- Seals the joint between a robot vacuum cleaner's suction duct and the blower under it, so that no air bypasses the filters.
- Blower: flat top with a round inlet of 28 mm.
- Duct: flat underside with a 28 mm hole on the same axis. Its round nose is 38 mm across.
- The two faces lie 1.3 mm apart, and that gap may vary by 0.4 mm either way.
- The blower stands on rubber and hums at 15,000 rpm; the duct should not pick that up.
- The duct is pressed down once, at assembly. Yearly need: 30,000.

Two flat faces with a gap that varies by 0.4 mm want something soft and thick rather than a precise ring. Foam does that, and it also keeps the blower's hum from going straight into the duct. A plain ring can be cut from sheet on a steel-rule die, with no mould.

At 2 mm the foam is squeezed by 35% in the nominal gap. In the widest, 1.7 mm, it still has 15%.

The hole is 28 mm, like the openings it joins, so it doesn't narrow the way for the air. The outside is 37 mm, which keeps the ring 0.5 mm inside the duct's nose and gives a sealing width of 4.5 mm. It is glued to the blower, so that it stays centred while the duct comes down.

CAD program (build123d, mm):

```python
"""Blower seal."""

import math
from build123d import *

ADD = Mode.ADD
DRAFT = 0.6


def discs(d, *centres):
    with BuildSketch() as sketch:
        with Locations(*[c[:2] for c in centres or [(0, 0)]]):
            Circle(d / 2)
    return sketch.sketch


def rise(sketch, z0, z1, mode=ADD, lean=DRAFT, on=Plane.XY, blend=0):
    """Extrudes a sketch from z0 to z1; it narrows on the way by the draft, and blend rounds its edges at z1."""
    way, solids = math.copysign(1, z1 - z0), []
    for face in sketch.faces():
        with BuildPart() as prism:
            extrude(face.moved(Location((0, 0, z0))), abs(z1 - z0), dir=(0, 0, way))
            if lean:
                walls = [f for f in prism.faces() if abs(f.normal_at().Z) < 0.5]
                draft(walls, Plane((0, 0, z0), z_dir=(0, 0, way)), lean)
            if blend:
                fillet(prism.edges().filter_by_position(Axis.Z, z1 - 0.01, z1 + 0.01), blend)
        solids.append(on * prism.part)
    add(solids, mode=mode, clean=False)


def blower_seal_plan():
    return discs(37) - discs(28)


sketch = blower_seal_plan()
thickness = 2

with BuildPart() as pad:
    rise(sketch, 0, thickness, lean=0)

result = pad.part
```
